This piece closes one end of a rodless air cylinder and takes the air for both chambers. Datum: bore axis at the barrel's end face; x outward, y across, z up.

- Barrel: 40 H11 bore; M6 threads at y ±25.5, z 22.5 and −28.5; 8 mm passages to the far chamber at y ±18, z −21.
- O-rings: 36 × 2 for the bore, 9 × 1.5 for the passages.
- Two G1/4 connections, usable from either side or the end.
- Cushion tube: 14.05 mm press seat on the axis, x −6 to 4. Round it, a rubber buffer 30 mm across lies against the cap at x −6.
- Throttle needle: M6 × 0.5, 34 mm long, set from above. Its 6.9 mm head carries a 4.5 × 1.5 O-ring, and a DIN 472 circlip for an 8 mm bore keeps it in.
- Band block: 13 mm wide, x 0 to 13.5, z 20.5 to 28.2, its screw reaching x 16.5. A steel strip must be clamped on its back.
- Mounting plane: z −35. Bracket screws: M5 at y ±27, z 12 and −18, and at y ±15, z −30.
- 8 bar supply; 1,130 N while braking; −10 to +60 °C.
- 5,000 a year.

Six ports and their crossing ways need a thick, airtight middle. I cast the cap in A356 in a gravity die, which feeds a 26 mm wide boss, and sink pockets 10.5 mm deep beside it. The block is 31 mm long, 64 mm wide and 72 mm high, with 1° draft.

A 39.9 mm spigot, 6 mm long, centres the cap and carries the large O-ring. The side ports are 22 mm apart, in lands milled 32.2 mm from the centre plane, so that the fittings seal on flat metal. At each of the two levels, a 10 mm cross drilling joins the left and right ports to one end port. The upper way leads into the cushion tube. The lower one meets two 7 mm feeds to the barrel's passages.

The needle stands at y 15.5 and lets cushion air into the upper way. A window 17 mm wide and 17.5 mm deep takes the band block, and two M4 holes above it take the clamping screws.

The part in build123d (millimetres):

```python
"""Supply cap. Upper ports feed the near chamber through the cushion tube, lower ports the far one through the galleries."""

import math
from build123d import *

AXIS_HEIGHT = 35  # bore axis above the cap's underside, in line with the upper end port
CAP_L, CAP_W, CAP_H = 31, 64, 72
CAP_TOP_Z = CAP_H - AXIS_HEIGHT
CENTRE_Z = CAP_W / 2 - AXIS_HEIGHT  # middle of the barrel's square and of the screw patterns
CAP_TOP_R, CAP_FOOT_R, CAP_EDGE_R = 1.2, 3, 0.6
CAP_DRAFT, POCKET_DRAFT = 1, 3
POCKET_DEPTH, POCKET_R, POCKET_BLEND = 10.5, 1.3, 14
RIB_W = 4
POCKET = [(RIB_W / 2, 34), (14.5, 34), (16, 30), (14, 22.5), (17.5, 13.5), (26, -3), (15.5, -23), (RIB_W / 2, -23)]  # (y, z) of one pocket
BOSS_W = 26  # upright boss that carries the end ports
SCREW_PITCH = 51
SCREW_CLEAR = 6.6
NOTCH_D, NOTCH_OPEN, NOTCH_DEPTH = 12.4, 8, 7
FOOT_WIDE, FOOT_NARROW = 54, 30  # M5 holes for the foot brackets
FOOT_D, FOOT_CORE, FOOT_THREAD, FOOT_DEPTH = 5, 4.2, 8, 10
PAD_L, PAD_H, PAD_R, PAD_Y = 29, 42, 9, 32.2  # milled land round the side ports, on which the fittings seal
SPIGOT_D, SPIGOT_L = 39.9, 6  # h8
GLAND_D, GLAND_W, GLAND_X = 37, 2.7, -3  # its groove, h9
WINDOW_W, WINDOW_TOP_Z = 17, 31  # takes the band anchor
WINDOW_L, WINDOW_R, WINDOW_LOW_Z = 17.5, 2, 20.5  # the anchor stands on its floor, clear of the spigot's O-ring
GRUB_XS = (3.5, 11)
GRUB_D = 4
LEAD = 0.5  # chamfer on fits and mouths
PORT_D = 13.157
PORT_CORE = 11.8
PORT_THREAD, PORT_DEPTH, PORT_MOUTH = 12.5, 15, 13.4  # thread and mouth to ISO 1179-1, in a milled face
PORT_GAP, SIDE_PORT_X, SIDE_PORT_Z = 22, 11.5, 6.5
CROSS_D = 10  # joins the side ports
GALLERY_Y = 18
GALLERY_Z = -21
FEED_D, FEED_DEPTH = 7, 14  # from the galleries into the supply cap
GALLERY_RING_D, RING_CORD, GALLERY_SEAT_DEPTH = 9, 1.5, 1.15
NEEDLE_X, NEEDLE_Y, CLIP_BORE = 7, 15.5, 8
NEEDLE_BORE, NEEDLE_DRILL, FUNNEL_D, FUNNEL_Z, FUNNEL_ANGLE = 7, 6.8, 7.8, 32.3, 30  # the O-ring passes the circlip's groove untouched, and a cone leads it in
NEEDLE_BORE_Z, NEEDLE_THREAD_Z, SEAT_Z, SEAT_D = 23, 12, 0, 3.5
NEEDLE_D = 6
NEEDLE_CORE = 5.5
NEEDLE_STEM_D = 4.5
NEEDLE_TIP_D = 2.5
NEEDLE_L = 34
NEEDLE_CONE_L = 6
NEEDLE_TRAVEL = 3.5
CLIP_D = 8.4
CLIP_GROOVE_W = 0.9
BLEED_D, BLEED_Y, BLEED_Z = 2.5, NEEDLE_Y, -5  # from the cushion room, beside the buffer, to the throttle
TUBE_D = 14
TUBE_SEAT_L = 10
BARREL_W = 63
TOP_Z = CENTRE_Z + BARREL_W / 2
MOULD_DRAFT = 0.6
DRILL_POINT = math.tan(math.radians(31))  # height of a 118 degree point, in radii
SCREW_PLACES = [(y * SCREW_PITCH / 2, CENTRE_Z + z * SCREW_PITCH / 2) for z in (1, -1) for y in (-1, 1)]
FOOT_PLACES = [(y * FOOT_WIDE / 2, CENTRE_Z + z * FOOT_NARROW / 2) for z in (1, -1) for y in (-1, 1)]
FOOT_PLACES += [(y * FOOT_NARROW / 2, CENTRE_Z - FOOT_WIDE / 2) for y in (-1, 1)]
GALLERY_PLACES = [(-GALLERY_Y, GALLERY_Z), (GALLERY_Y, GALLERY_Z)]
END_PORT_ZS = (0, -PORT_GAP)
SIDE_PORT_ZS = (SIDE_PORT_Z, SIDE_PORT_Z - PORT_GAP)
NEEDLE_SHUT_Z = SEAT_Z + NEEDLE_L - NEEDLE_CONE_L * (SEAT_D - NEEDLE_TIP_D) / (NEEDLE_STEM_D - NEEDLE_TIP_D)
CLIP_Z = NEEDLE_SHUT_Z + NEEDLE_TRAVEL


def lean(length, degrees=MOULD_DRAFT):
    """How far a drafted face leans in over that length."""
    return length * math.tan(math.radians(degrees))


def drilled(d, depth, thread=None, thread_depth=0, mouth=None, point=True):
    """The room of a drilled hole from z = 0 downward, with its thread and a 90 degree countersink."""
    top = thread or d
    steps = [(0, 0), (mouth / 2, 0), (top / 2, (top - mouth) / 2)] if mouth else [(0, 0), (top / 2, 0)]
    if thread:
        steps += [(top / 2, -thread_depth), (d / 2, -thread_depth)]
    with BuildPart() as hole:
        with BuildSketch(Plane.XZ):
            Polygon(*steps, (d / 2, -depth), (0, -depth - point * DRILL_POINT * d / 2), align=None)
        revolve(axis=Axis.Z)
    return hole.part


def turned(*profile):
    """A body of revolution about Z through (radius, z) points."""
    with BuildPart() as body:
        with BuildSketch(Plane.XZ):
            Polygon(*profile, align=None)
        revolve(axis=Axis.Z)
    return body.part


def facing(point, way):
    """A place whose z axis points that way."""
    return Plane(origin=point, z_dir=way).location


def supply_pockets():
    """Two pockets in the end face, beside the boss and the rib above it."""
    with BuildSketch() as pockets:
        Polygon(*POCKET, align=None)
        fillet([v for v in pockets.vertices() if -PORT_GAP < v.Y < TOP_Z], POCKET_BLEND)
        with Locations((0, -PORT_GAP)):
            SlotCenterToCenter(2 * PORT_GAP, BOSS_W, rotation=90, mode=Mode.SUBTRACT)
        fillet([v for v in pockets.vertices() if v.Y > TOP_Z or v.Y < -PORT_GAP or v.X < RIB_W], POCKET_R)
        mirror(about=Plane.YZ)
    return pockets.sketch


def cap_block(pockets):
    """The cap as cast, without the side ports' lands: the drafted block, the pockets in its end face, and notches for the screw heads."""
    outer = Plane.YZ.offset(CAP_L)
    with BuildPart() as block:
        with BuildSketch(Plane.YZ) as outline:
            with Locations((0, CAP_TOP_Z - CAP_H / 2)):
                Rectangle(CAP_W, CAP_H)
            fillet(outline.vertices().group_by(Axis.Y)[0], CAP_FOOT_R)
            fillet(outline.vertices().group_by(Axis.Y)[-1], CAP_TOP_R)
        extrude(amount=CAP_L, taper=CAP_DRAFT)
        fillet(block.faces().sort_by(Axis.X)[-1].edges(), CAP_EDGE_R)
        with BuildSketch(outer):
            add(pockets)
        extrude(amount=-POCKET_DEPTH, taper=POCKET_DRAFT, mode=Mode.SUBTRACT)
        with BuildSketch(outer):
            for y, z in SCREW_PLACES:
                drop = 0 if z > 0 else NOTCH_D  # the lower notches open downward too
                with Locations((y, z)):
                    Circle(NOTCH_D / 2)
                with Locations((y + math.copysign(NOTCH_D - NOTCH_OPEN, y) / 2, z - drop / 2)):
                    Rectangle(NOTCH_D, NOTCH_OPEN + drop)
        extrude(amount=-NOTCH_DEPTH, taper=POCKET_DRAFT, mode=Mode.SUBTRACT)
    return block.part


def port_pad():
    """Outline of the land round the side ports, in (x, z)."""
    with BuildSketch() as pad:
        with Locations((PAD_L / 2, sum(SIDE_PORT_ZS) / 2)):
            Rectangle(PAD_L, PAD_H)
        fillet(pad.vertices().group_by(Axis.X)[-1], PAD_R)
    return pad.sketch


def supply_cap_body(stock=0):
    """stock: what the casting carries on the lands of the side ports."""
    block, pad = cap_block(supply_pockets()), port_pad()
    with BuildPart() as body:
        add(block)
        for side in (-1, 1):
            extrude(Plane.XZ.offset(side * (PAD_Y + stock)) * pad, 2 + stock, dir=(0, side, 0))
    return body.part


def window_outline():
    with BuildSketch() as window:
        with Locations((0, WINDOW_LOW_Z)):
            RectangleRounded(WINDOW_W, WINDOW_TOP_Z - WINDOW_LOW_Z, WINDOW_R, align=(Align.CENTER, Align.MIN))
    return window.sketch


def machined_cap(body):
    """The cap's body with its spigot, seats and holes, all but the ports and the ways that join them."""
    top = CAP_TOP_Z
    window = Plane.YZ * window_outline()
    spigot = turned((0, 0), (SPIGOT_D / 2, 0), (SPIGOT_D / 2, -GLAND_X - GLAND_W / 2), (GLAND_D / 2, -GLAND_X - GLAND_W / 2),
                    (GLAND_D / 2, -GLAND_X + GLAND_W / 2), (SPIGOT_D / 2, -GLAND_X + GLAND_W / 2),
                    (SPIGOT_D / 2, SPIGOT_L - LEAD), (SPIGOT_D / 2 - LEAD, SPIGOT_L), (0, SPIGOT_L))
    seal_bore = turned((0, FUNNEL_Z), (FUNNEL_D / 2, FUNNEL_Z), (NEEDLE_BORE / 2, FUNNEL_Z - lean((FUNNEL_D - NEEDLE_BORE) / 2, 90 - FUNNEL_ANGLE)),
                       (NEEDLE_BORE / 2, NEEDLE_BORE_Z + LEAD), (NEEDLE_DRILL / 2, NEEDLE_BORE_Z + LEAD), (NEEDLE_DRILL / 2, NEEDLE_BORE_Z), (0, NEEDLE_BORE_Z))
    inward, outward, up = (-1, 0, 0), (1, 0, 0), (0, 0, 1)
    holes = [
        (drilled(TUBE_D, TUBE_SEAT_L, mouth=TUBE_D + 2 * LEAD, point=False), inward, [(-SPIGOT_L, 0, 0)]),
        (drilled(BLEED_D, SPIGOT_L + NEEDLE_X), inward, [(-SPIGOT_L, BLEED_Y, BLEED_Z)]),
        (drilled(GALLERY_RING_D + 2 * RING_CORD, GALLERY_SEAT_DEPTH, point=False), inward, [(0, y, z) for y, z in GALLERY_PLACES]),
        (drilled(SCREW_CLEAR, CAP_L), inward, [(0, y, z) for y, z in SCREW_PLACES]),
        (drilled(FOOT_CORE, FOOT_DEPTH, FOOT_D, FOOT_THREAD), outward, [(CAP_L, y, z) for y, z in FOOT_PLACES]),
        (drilled(GRUB_D, top - WINDOW_TOP_Z + 1, point=False), up, [(x, 0, top) for x in GRUB_XS]),
        (drilled(CLIP_BORE, top - FUNNEL_Z, mouth=CLIP_BORE + 2 * LEAD, point=False), up, [(NEEDLE_X, NEEDLE_Y, top)]),
        (seal_bore, up, [(NEEDLE_X, NEEDLE_Y, 0)]),
        (drilled(CLIP_D, CLIP_GROOVE_W, point=False), up, [(NEEDLE_X, NEEDLE_Y, CLIP_Z + CLIP_GROOVE_W)]),
        (drilled(NEEDLE_CORE, top - SEAT_Z, NEEDLE_D, top - NEEDLE_THREAD_Z, point=False), up, [(NEEDLE_X, NEEDLE_Y, top)]),
        (drilled(SEAT_D, top - BLEED_Z + BLEED_D / 2), up, [(NEEDLE_X, NEEDLE_Y, top)]),
    ]
    with BuildPart() as cap:
        add(body)
        with Locations(facing((0, 0, 0), inward)):
            add(spigot)
        extrude(window, WINDOW_L, dir=outward, mode=Mode.SUBTRACT)
        for hole, way, places in holes:
            with Locations(*[facing(place, way) for place in places]):
                add(hole, mode=Mode.SUBTRACT)
    return cap.part


common = machined_cap(supply_cap_body())
side_port = drilled(PORT_CORE, PORT_DEPTH, PORT_D, PORT_THREAD, PORT_MOUTH)
end_ports = [drilled(PORT_CORE, depth, PORT_D, PORT_THREAD, PORT_MOUTH) for depth in (CAP_L, CAP_L - SIDE_PORT_X)]
feed = drilled(FEED_D, FEED_DEPTH)
with BuildPart() as cap:
    add(common)
    with Locations(*[facing((SIDE_PORT_X, side * PAD_Y, z), (0, side, 0)) for side in (-1, 1) for z in SIDE_PORT_ZS]):
        add(side_port, mode=Mode.SUBTRACT)
    with BuildSketch(Plane.XZ):
        with Locations(*[(SIDE_PORT_X, z) for z in SIDE_PORT_ZS]):
            Circle(CROSS_D / 2)
    extrude(amount=PAD_Y, both=True, mode=Mode.SUBTRACT)
    for z, end_port in zip(END_PORT_ZS, end_ports):
        with Locations(facing((CAP_L, 0, z), (1, 0, 0))):
            add(end_port, mode=Mode.SUBTRACT)
    with Locations(*[facing((0, y, z), (-1, 0, 0)) for y, z in GALLERY_PLACES]):
        add(feed, mode=Mode.SUBTRACT)

result = cap.part
```
